- Anchors the inner ends of two upright cheeks that carry a quadcopter's folding leg.
- Datum: x outward from the craft's middle, z = 0 at the underside of the hub's lower plate, which is 2.5 mm laminate.
- The block hangs under that plate. One M3 screw comes down through the plate at x = 41.5 mm, midway between the cheeks.
- The cheeks' inner faces are 21 mm apart. Each has a 3.4 mm hole at x = 46, z = -4 mm.
- A payload rail reaches out to x = 35 mm, and the leg's joint begins at x = 53 mm.
- Load: in a 5 g landing the leg levers about its outer anchor and pulls this one down with 163 N, shared by both cheeks.
- Needed: two per craft, 1,000 a year. Outdoors, dry.

Three screws meet in a small space here, and all of them need sound threads. I mill the block from 6061-T6, tap it and anodise it.

Its width is the cheeks' 21 mm. It runs from x = 38 to 50 mm, 3 mm clear of both the rail and the leg's joint, and is 8 mm high, so the cheek screws sit at mid-height.

The vertical M3 thread goes right through. The cheek threads are blind, 7 mm deep from each side, and their drilled holes stop about 2.5 mm apart.

The cheeks pull at x = 46, outside the plate screw, so the block tries to tip about its inner edge at x = 38. The screw then carries 163 x 8 / 3.5 = 373 N. On an M3 core of about 5 mm² that is 75 MPa, which a steel screw bears easily. One plate screw is therefore enough, and the cheeks keep the block from turning.

CAD program (CadQuery, mm):

```python
"""Cheek block. Hangs under the lower plate, between the cheeks."""

from math import radians, tan
import cadquery as cq

SIDES = (1, -1)
PITCH = {2: 0.4, 2.5: 0.45, 3: 0.5, 4: 0.7, 5: 0.8}
TAP_DEPTH, DRILL_DEPTH = 7, 8.5  # blind M3 holes
ARM_Z = 224
HUB_T = 2.5
HUB_GAP = 21
HUB_FLOOR = ARM_Z - HUB_GAP / 2
HUB_BOTTOM = HUB_FLOOR - HUB_T
BLOCK_X, BLOCK_L, BLOCK_H, BLOCK_SCREW_X = 38, 12, 8, 41.5
BLOCK_CROSS = (46, HUB_BOTTOM - BLOCK_H / 2)


def blind_tap(d, tap, drill):
    """A tapped hole from z = 0 downward, with its drill's point."""
    core = (d - PITCH[d]) / 2
    return (
        cq.Workplane("XZ")
        .polyline([(0, 0), (d / 2, 0), (d / 2, -tap), (core, -tap), (core, -drill), (0, -drill - core / tan(radians(59)))])
        .close()
        .revolve(360, (0, 0, 0), (0, 1, 0))
    )


BLOCK_TAPS = [
    cq.Plane(origin=(BLOCK_CROSS[0], s * HUB_GAP / 2, -BLOCK_H / 2), xDir=(1, 0, 0), normal=(0, s, 0))
    for s in SIDES
]

block = (
    cq.Workplane("XY", origin=(BLOCK_X + BLOCK_L / 2, 0, -BLOCK_H))
    .box(BLOCK_L, HUB_GAP, BLOCK_H, centered=(True, True, False))
    .faces(">Z")
    .workplane(origin=(BLOCK_SCREW_X, 0, 0))
    .hole(3)
)
for plane in BLOCK_TAPS:
    block = block.cut(blind_tap(3, TAP_DEPTH, DRILL_DEPTH).val().moved(plane.location))

result = block
```
